In the reduction gearbox of a small walking toy, this piece takes the drive from one nylon gear and passes it on, slower, to another nylon gear. It turns at about 700 rpm on a fixed 2 mm steel pin, greased, between two case bosses 11.1 mm apart; distances along the pin are from midway between them. The driver has 10 teeth, lies 10.5 mm away and spans −3.4 to −0.2 mm; a larger wheel on the same piece fills the space beyond −3.4. The driven wheel has 33 teeth, lies 10.75 mm away on the opposite side and spans 3.0 to 5.4 mm. All teeth are module 0.5, 20°; the driver's are shifted by +0.3 module and the driven wheel's by −0.3. An overload clutch limits the torque here to about 9.3 N mm, friction included. 100,000 a year.

The centre distances settle the teeth: 2 × 10.5 / 0.5 − 10 = 32 for the wheel, and 2 × 10.75 / 0.5 − 33 = 10 for the pinion. Their shifts are the opposite of their mates', which keeps the distances standard and thickens the pinion's weak roots.

Both mates are nylon, so this gear is acetal: unlike plastics wear less on each other. Wheel and pinion are moulded in one piece, so no joint carries torque.

The wheel is 2 mm wide, from −2.9 to −0.9, and clears the driver's large wheel by 0.5 mm. The pinion runs on to 5.4 to reach the driven wheel's full 2.4 mm face. Its tooth force is 9.3 / 2.5 = 3.7 N, or about 3.7 / (2.4 × 0.5 × 0.25) = 12 MPa at the root.

A 4 mm hub fills the other end, giving 10.8 mm overall and 0.3 mm of end play. The bore is 2.2 mm and has no draft, so the gear does not wobble.

The part in build123d (millimetres):

```python
"""Second gear."""

import math
from build123d import *

DRAFT = 1
BOSS_DRAFT = 0.6
PLAY = 0.2
MODULE, PINION_TEETH, WHEEL_TEETH, SHIFT, BACKLASH = 0.5, 10, (31, 32, 33, 36), 0.3, 0.08  # 118 to 1
ADDENDUM = 0.9
GEAR_END = 5.4
GEAR_PIN_D = 2
GEAR_HUB = 4
GEAR_FACES = [((-5.4, -3.4), (-3.4, -0.2)), ((-2.9, -0.9), (-0.9, 5.4)),
              ((3, 5.4), (0.1, 3))]  # wheel and pinion of each compound gear, along x
ADD = Mode.ADD
CUT = Mode.SUBTRACT
TOOL = Mode.PRIVATE
X = Plane.YZ
Y = Plane.XZ


def at(plane, place):
    """The sketch plane at that coordinate of its axis."""
    return plane.offset(-place if plane is Y else place)


def shape(points, r=0, grow=0):
    """A polygon through (u, v) or (u, v, corner radius), with its sides moved out by grow."""
    flat = [Vector(p[0], p[1]) for p in points]
    turn = math.copysign(1, sum(a.cross(b).Z for a, b in zip(flat, flat[1:] + flat[:1])))
    corners = []
    for k, point in enumerate(points):
        a, b = (flat[k] - flat[k - 1]).normalized(), (flat[(k + 1) % len(flat)] - flat[k]).normalized()
        radius = point[2] if len(point) > 2 else r
        radius = radius and max(radius + grow * math.copysign(1, turn * a.cross(b).Z), 0.4)
        corners.append((flat[k] + (a + b).cross(Vector(0, 0, turn)) * grow / (1 + a.dot(b)), radius))
    with BuildSketch(mode=TOOL) as sketch:
        Polygon(*[(c.X, c.Y) for c, _ in corners][:: int(turn)], align=None)
        for corner, radius in corners:
            if radius:
                fillet(sketch.vertices().sort_by_distance(corner)[0], radius)
    return sketch.sketch


def pad(sketch, plane, start, end, mode=ADD, taper=DRAFT, edge=0):
    """Extrudes the sketch along the plane's axis; it narrows from start to end by the draft, and its far edge may be rounded."""
    frame = Plane(at(plane, start).origin, plane.x_dir, Vector(*map(abs, plane.z_dir)) * math.copysign(1, end - start))
    solids = []
    for face in (frame.location.inverse() * (at(plane, start) * sketch)).faces():
        with BuildPart(mode=TOOL) as feature:
            extrude(face, abs(end - start), dir=(0, 0, 1))
            if taper:
                draft(feature.faces().filter_by(Plane.XY, reverse=True), Plane.XY, taper)
            if edge:
                fillet(feature.edges().group_by(Axis.Z)[-1], edge)
        solids.append(frame.location * feature.part)
    return place(solids, mode)


def pin(places, d, plane, start, end, mode=ADD, taper=0, lead=0):
    """Round bosses, pegs or holes, of diameter d at start. lead: a chamfer at a peg's tip or a hole's mouth."""
    length, way = abs(end - start), Vector(*map(abs, plane.z_dir)) * math.copysign(1, end - start)
    r, tip = d / 2, d / 2 - length * math.tan(math.radians(taper))
    mouth = [(r + lead, 0), (r, lead)] if lead and mode is CUT else [(r, 0)]
    nose = [(tip, length - lead), (tip - lead, length)] if lead and mode is not CUT else [(tip, length)]
    one = revolve(Y * shape([(0, 0), *mouth, *nose, (0, length)]), Axis.Z, mode=TOOL)
    return place([Plane(at(plane, start).from_local_coords(p), z_dir=way).location * one for p in places], mode)


def place(solids, mode):
    """Applies a feature to the piece that is being built, or hands it back as a tool."""
    solids = [s for part in (solids if isinstance(solids, list) else [solids]) for s in part.solids()]
    if mode is not TOOL:
        add(solids, mode=mode)
    return Part(solids)


def teeth(count, pinion, addendum=ADDENDUM):
    """Involute teeth, 20 degrees. A pinion has a tooth pointing down, a wheel a gap pointing up."""
    angle, shift = math.radians(20), SHIFT if pinion else -SHIFT
    pitch = MODULE * count / 2
    base, root, tip = pitch * math.cos(angle), pitch - MODULE * (1.25 - shift), pitch + MODULE * ((addendum if pinion else 1) + shift)
    involute = lambda a: math.tan(a) - a
    half = lambda r: (MODULE * (math.pi / 2 + 2 * shift * math.tan(angle)) - BACKLASH / 2) / (2 * pitch) + involute(angle) - involute(math.acos(min(base / r, 1)))
    flank = [max(base, root), (max(base, root) + tip) / 2, tip]
    spot = lambda k, r, way: Vector(r, 0).rotate(Axis.Z, (-90 if pinion else 90 + 180 / count) + 360 * k / count + way * math.degrees(half(r)))
    with BuildSketch(mode=TOOL) as gear:
        with BuildLine():
            for k in range(count):
                for way in (-1, 1):
                    ThreePointArc(*(spot(k, r, way) for r in flank))
                    if root < base:
                        Line(spot(k, root, way), spot(k, base, way))
                Line(spot(k, tip, -1), spot(k, tip, 1))
                Line(spot(k, root, 1), spot(k + 1, root, -1))
        make_face()
    return gear.sketch


stage = 1

wheel, pinion = GEAR_FACES[stage]
with BuildPart() as gear:
    pad(teeth(WHEEL_TEETH[stage], False), X, *wheel, taper=0)
    pad(teeth(PINION_TEETH, True), X, *pinion, taper=0 if stage else BOSS_DRAFT)
    for start, end in ((min(wheel + pinion), -GEAR_END), (max(wheel + pinion), GEAR_END)):
        if start != end:
            pin([(0, 0)], GEAR_HUB, X, start, end, taper=BOSS_DRAFT)
    pin([(0, 0)], GEAR_PIN_D + PLAY, X, -GEAR_END, GEAR_END, CUT, lead=0.1)  # a running bore has no draft

result = gear.part
```
